- Moving table of a small screw-driven slide. One design must serve a loader's reach and lift and a press. Datum: its middle; heights from the slide's back.
- Underneath: four guide blocks, each 20 x 29 mm, centred at (±25, ±25.5), tops at 33. Each has M3 threads, 3 mm deep, on 15 across x 10 along.
- The screw's nut holder, top also at 33: a 10 mm spigot at (0, 4), M3 threads at (±11.5, 8).
- Loads bolt on at height 50: M5 on 36 x 22, two 4 mm dowels at (±26, 0).
- A sensor flag screws to one side, 37 from the middle, by two M3 at height 42, 10 apart. Some slides have it left, others right.
- Worst load: 480 N along the travel, 83 mm out from the load face.
- 30 a year.

Almost everything on this part is a hole pattern between two flat faces, so I mill it from a sawn 6061-T6 block: 74 x 80 mm and 17 thick, which fills the height from 33 to 50. It covers all four guide blocks.

The thickness is useful. M3 x 16 screws, sunk 3.5 mm, pass 13.5 mm of metal and enter the guide blocks by 2.5, short of their 3 mm threads. The M5 threads for the load are 11 mm deep and still end inside the plate. In the worst case 480 N x 83 mm is 40 N m; if only the 22 mm between the screw rows resisted it, each M5 would pull 900 N, which that thread holds.

The nut holder's spigot enters a 10 mm bore and takes the thrust in shear, so its two M3 screws only keep the holder from tipping. Both sides have flag threads. That costs two holes and saves a left and a right version.

The model, in CadQuery:

```python
"""Table."""

import cadquery as cq

PITCH = {2.5: 0.45, 3: 0.5, 4: 0.7, 5: 0.8, 6: 1, 12: 1.5}
CLEAR = {2.5: 2.9, 3: 3.4, 4: 4.5, 5: 5.5}
SINK_D = {3: 6.2, 4: 7.8, 5: 9.5}
SINK = {3: 3.5, 4: 4.5, 5: 5.5}
LEAD_IN = 0.5
DOWEL_L = 10
DOWEL_PILOT = 3.8
PRESSED = 3.98
BLOCK_L = 29
BLOCK_H = 10
BLOCK_HOLES = (15, 10)
SEAT = 23
GAUGE = 50
TABLE_DOWEL = 26
TABLE_W, TABLE_L, TABLE_Z, TABLE_TOP, TABLE_HOLES = 74, 80, SEAT + BLOCK_H, 50, (36, 22)
HOLDER_FROM = -6
HOLDER_TO = 14
HOLDER_SPIGOT = 10
HOLDER_SCREW = (11.5, 8)
FLAG_Z = 42
FLAG_HOLES = 10


def grid(a, b, x=0, y=0):
    """The corners of a rectangle a x b about (x, y)."""
    return [(x + i * a / 2, y + j * b / 2) for i in (-1, 1) for j in (-1, 1)]


def pair(x, y=0):
    return [(-x, y), (x, y)]


BLOCKS = grid(GAUGE, TABLE_L - BLOCK_L)
BLOCK_SCREWS = [p for x, y in BLOCKS for p in grid(*BLOCK_HOLES, x, y)]
HOLDER_SCREWS = pair(*HOLDER_SCREW)
FLAG_SCREWS = pair(FLAG_HOLES / 2)
TABLE_DOWELS = pair(TABLE_DOWEL)


def tap(points, m, depth):
    """A blind thread; its core hole runs three pitches further."""
    return points.cboreHole(round(m - PITCH[m], 2), m, depth, depth + 3 * PITCH[m])


high = TABLE_TOP - TABLE_Z
top = cq.Workplane("XY", origin=(0, 0, TABLE_TOP))
underside = cq.Workplane(
    cq.Plane(origin=(0, (HOLDER_FROM + HOLDER_TO) / 2, TABLE_Z), xDir=(1, 0, 0), normal=(0, 0, -1))
)

piece = (
    cq.Workplane("XY", origin=(0, 0, TABLE_Z))
    .rect(TABLE_W, TABLE_L)
    .extrude(high)
    .edges("|Z")
    .fillet(1.5)
)

# An H7 seat with its lead-in.
piece = piece.copyWorkplane(underside).cskHole(HOLDER_SPIGOT, HOLDER_SPIGOT + 2 * LEAD_IN, 90)

piece = (
    piece.copyWorkplane(top)
    .pushPoints(BLOCK_SCREWS + HOLDER_SCREWS)
    .cboreHole(CLEAR[3], SINK_D[3], SINK[3])
)
piece = tap(piece.pushPoints(grid(*TABLE_HOLES)), 5, 11)

# A blind dowel hole whose pilot hole runs on; a pressed dowel stops on the step.
piece = (
    piece.pushPoints(TABLE_DOWELS)
    .cskHole(PRESSED, PRESSED + 0.6, 90, depth=DOWEL_L / 2)
    .pushPoints(TABLE_DOWELS)
    .hole(DOWEL_PILOT, DOWEL_L / 2 + 0.6)
)

for s in (-1, 1):
    side = cq.Workplane(
        cq.Plane(origin=(s * TABLE_W / 2, 0, FLAG_Z), xDir=(0, 1, 0), normal=(s, 0, 0))
    )
    piece = tap(piece.copyWorkplane(side).pushPoints(FLAG_SCREWS), 3, 8)

result = piece
```
